- Hinge axle of a folding antenna mast; the mast turns 85 degrees, a few times a day.
- Datum: the middle of the hinge, measured along the axle.
- Two fixed plates, 12 mm thick, with 20 mm holes; inner faces at ±110 mm.
- The mast's foot turns between them on two polymer bushes for a 20 mm shaft, each 32 mm long, their outer ends at ±109.5 mm.
- Load: 9 kN across the axle, from the mast's ram and its weight, shared by both ends.
- It goes in from one side and must come out again with hand tools.
- Always wet with sea water.
- 3 a year.

Plates and bushes set the diameter at 20 mm, so the question is whether it is strong enough. Each end carries 4.5 kN, and the middle of a bush lies 22.5 mm from the middle of its plate. That makes 101 N m, or 130 MPa, against about 205 MPa for stainless 316. The steel suits the wet bushes and needs no coating.

The shank is turned to 19.96 mm, a sliding fit. A head, 28 mm across and 6 mm thick, stops it on one side. On the other, a groove takes a standard circlip for a 20 mm shaft, so no thread can work loose. The circlip must be stainless too: the usual spring steel would rust through in sea water and let the pin creep out.

The groove lies just outside the plate, where the pin bears no bending, and leaves 0.3 mm of end play. The whole pin is 256 mm long.

The model, in OpenSCAD:

```openscad
// Mast pin.

$fn = 96;

PLATE = 12;
MAST_PIN_D = 20;
MAST_CHEEK_Y = 110;

MAST_PIN_END = MAST_CHEEK_Y + PLATE;
PIN_R = MAST_PIN_D / 2 - 0.02;
HEAD_R = 14;
END_H = 6;
CHAMFER = 1;

// A groove in an outside diameter, for a profile that rises in z.
function groove(r, z, width, depth) = [
    [r, z - width / 2],
    [r - depth, z - width / 2],
    [r - depth, z + width / 2],
    [r, z + width / 2]
];

MAST_PIN = concat(
    [
        [0, -MAST_PIN_END - END_H],
        [PIN_R - CHAMFER, -MAST_PIN_END - END_H],
        [PIN_R, -MAST_PIN_END - END_H + CHAMFER]
    ],
    groove(PIN_R, -MAST_PIN_END - 0.85, 1.3, 0.48),
    [
        [PIN_R, MAST_PIN_END],
        [HEAD_R, MAST_PIN_END],
        [HEAD_R, MAST_PIN_END + END_H - CHAMFER],
        [HEAD_R - CHAMFER, MAST_PIN_END + END_H],
        [0, MAST_PIN_END + END_H]
    ]
);

rotate_extrude()
    polygon(MAST_PIN);
```
